- Datum: the shoulder of a 40 mm valve cartridge that stands in a brass tap body. Heights count up from there.
- The nut holds the cartridge down and carries a decorative dome.
- Body: female M42 × 1.5 from 2.5 below the shoulder to 7 above; body top at 9.5.
- Cartridge neck: 26 mm across, up to 14. A stem leans out of it, reaching 11 mm from the axis at height 15.5.
- Dome: female M38 × 1 from 7.1 to 12.1. Above that its inside is a sphere of radius 22.5, centred 0.5 over the shoulder.
- Load: 25 bar on 390 mm² under the cartridge, about 1 kN upwards, on test.
- Dry, warm, hidden. It must come off for service after years.
- Quantity: 50,000 a year.

Two outside threads round a wide bore make this a turned ring. I use brass C360 tube: it cuts freely, the bore is mostly there already, and the part stays dry, so its lead doesn't matter.

- **Bore 26.5:** passes the 26 mm neck and leaves the leaning stem room.
- **M42 × 1.5, 6.5 long:** stays within the body's thread when seated. At 1 kN the thread is hardly loaded; the length is for easy starting and a square seat.
- **Relief 36.6 across, 1.5 wide:** the tool that cuts the upper thread runs out here.
- **M38 × 1, 3.5 long:** takes the dome, which is only screwed on by hand.
- **Hexagon 30 across flats, 4 high:** stands clear of the body's top, so a spanner reaches it. Corners are cut to 33.5 and chamfered to stay inside the dome.

The lower face is faced flat, since it presses the cartridge home.

The part in OpenSCAD (millimetres):

```openscad
// Cartridge nut.

$fn = 96;

NUT_THREAD = 42;
NUT_PITCH = 1.5;
NUT_BORE = 26.5;
NUT_RING_H = 6.5;
NUT_HEX_Z = 11.5;
NUT_H = 15.5;
NUT_AF = 30;
NUT_CORNERS = 33.5;
SHROUD_THREAD = 38;  // M38 x 1
RELIEF_D = 36.6;
RELIEF_W = 1.5;

eps = 0.01;

module hexagon() {
    cylinder(d = NUT_AF / cos(30), h = NUT_H + eps, $fn = 6);
}

module head(chamfer = 1) {
    r = NUT_CORNERS / 2;
    intersection() {
        rotate_extrude()
            polygon([
                [0, NUT_HEX_Z - eps],
                [r, NUT_HEX_Z - eps],
                [r, NUT_H - chamfer],
                [r - chamfer, NUT_H],
                [0, NUT_H]
            ]);
        hexagon();
    }
}

module threads() {
    nut_r = NUT_THREAD / 2;
    nut_chamfer = NUT_PITCH / 2;
    shroud_r = SHROUD_THREAD / 2;
    shroud_chamfer = 1 / 2;
    rotate_extrude()
        polygon([
            [0, 0],
            [nut_r - nut_chamfer, 0],
            [nut_r, nut_chamfer],
            [nut_r, NUT_RING_H],
            [RELIEF_D / 2, NUT_RING_H],
            [RELIEF_D / 2, NUT_RING_H + RELIEF_W],
            [shroud_r, NUT_RING_H + RELIEF_W],
            [shroud_r, NUT_HEX_Z - shroud_chamfer],
            [shroud_r - shroud_chamfer, NUT_HEX_Z],
            [0, NUT_HEX_Z]
        ]);
}

difference() {
    union() {
        threads();
        head();
    }
    translate([0, 0, -eps])
        cylinder(d = NUT_BORE, h = NUT_H + 2 * eps);
}
```
